Canvases stand on this shelf of a floor easel. It is carried by a bracket that slides up and down the easel's mast.

Datum: the frame's front face, at its centre line.
- The bracket's flat top is 148 mm long and reaches 16 mm forward. It has two 1.7 mm pilot holes, 17 mm deep, 84 mm apart and 8 mm forward.
- The front legs are flush with the mast. Their inner edges are 206 mm from the centre at the lowest setting and close in to 116 mm at the highest. From 550 mm up the frame, where they are 178 mm out, the shelf should rest back against both.
- It must slide up from the lowest setting without catching on the legs.
- Canvas stretchers are 15 to 35 mm deep and must not slip off forward.
- 50 N may bear anywhere, even at one end.

Ten thousand a year, cheaply made.

I start from the 35 mm stretcher: a 36 mm seat plus a 4 mm lip makes the ledge 40 mm deep. The lip is what stays when a 3 mm rebate is routed along a 12 mm pine strip, so the section is the same from end to end.

At 390 mm long it lies across both legs for most of the travel. At the bottom it is shorter than the gap between them, so I chamfer the rear corners by 8 mm; as the legs close in, they meet the slope and not a square corner.

The worst load is 50 N at one tip, 121 mm beyond the bracket: 6 N m. The section there, 9 mm thick with the lip on it, has about 390 mm³, so the lip's top sees 15 MPa.

Two countersunk holes match the bracket's pilots. Their screws hold the ledge down while the glue sets, with the heads flush with the seat.

CAD program (FreeCAD, mm):

```python
"""Ledge.

x runs across, y up and z forward. The origin is the middle of the 12 x 40 mm strip:
20 mm in front of the frame's front face and 6 mm above the bracket's top.
"""

import FreeCAD as App
import Part
from FreeCAD import Vector

LEDGE_SCREW_HEAD = 5
LEDGE_HOLE = 2.8
LEDGE_SCREW_PITCH, LEDGE_SCREW_OUT = 84, 8  # apart, and in front of the mast
SMALL_R = 2
LEDGE_L, LEDGE_DEEP, LEDGE_H = 390, 40, 12  # deep enough to seat a 35 mm stretcher behind the lip
LEDGE_LEAD = 8  # chamfer of the rear corners, which leads them up onto the legs
LIP_W, LIP_H = 4, 3
LEDGE_MID = LEDGE_DEEP / 2


def batten(start, end, width, thick, radius):
    """Planed stock with eased edges, along x."""
    stock = Part.makeBox(end - start, width, thick, Vector(start, -width / 2, -thick / 2))
    edges = [e for e in stock.Edges if abs(e.tangentAt(e.FirstParameter).x) > 0.9]
    return stock.makeFillet(radius, edges)


ledge = batten(-LEDGE_L / 2, LEDGE_L / 2, LEDGE_H, LEDGE_DEEP, SMALL_R)

# rebate for the canvas behind the lip
seat = LEDGE_H / 2 - LIP_H
rebate = Part.makeBox(
    LEDGE_L, LEDGE_H, LEDGE_DEEP, Vector(-LEDGE_L / 2, seat, -LEDGE_MID - LIP_W)
)
ledge = ledge.cut(rebate)

for x in (-LEDGE_L / 2, LEDGE_L / 2):
    outline = Part.makePolygon([
        Vector(x - LEDGE_LEAD, -LEDGE_H, -LEDGE_MID),
        Vector(x, -LEDGE_H, -LEDGE_MID - LEDGE_LEAD),
        Vector(x + LEDGE_LEAD, -LEDGE_H, -LEDGE_MID),
        Vector(x, -LEDGE_H, -LEDGE_MID + LEDGE_LEAD),
        Vector(x - LEDGE_LEAD, -LEDGE_H, -LEDGE_MID),
    ])
    corner = Part.Face(outline).extrude(Vector(0, 2 * LEDGE_H, 0))
    ledge = ledge.cut(corner)

down = Vector(0, -1, 0)
for x in (-LEDGE_SCREW_PITCH / 2, LEDGE_SCREW_PITCH / 2):
    top = Vector(x, seat, LEDGE_SCREW_OUT - LEDGE_MID)
    hole = Part.makeCylinder(LEDGE_HOLE / 2, LEDGE_H, top, down)
    sink = Part.makeCone(LEDGE_SCREW_HEAD / 2, 0, LEDGE_SCREW_HEAD / 2, top, down)
    ledge = ledge.cut(hole.fuse(sink))

result = ledge.removeSplitter()
Part.show(result)
```
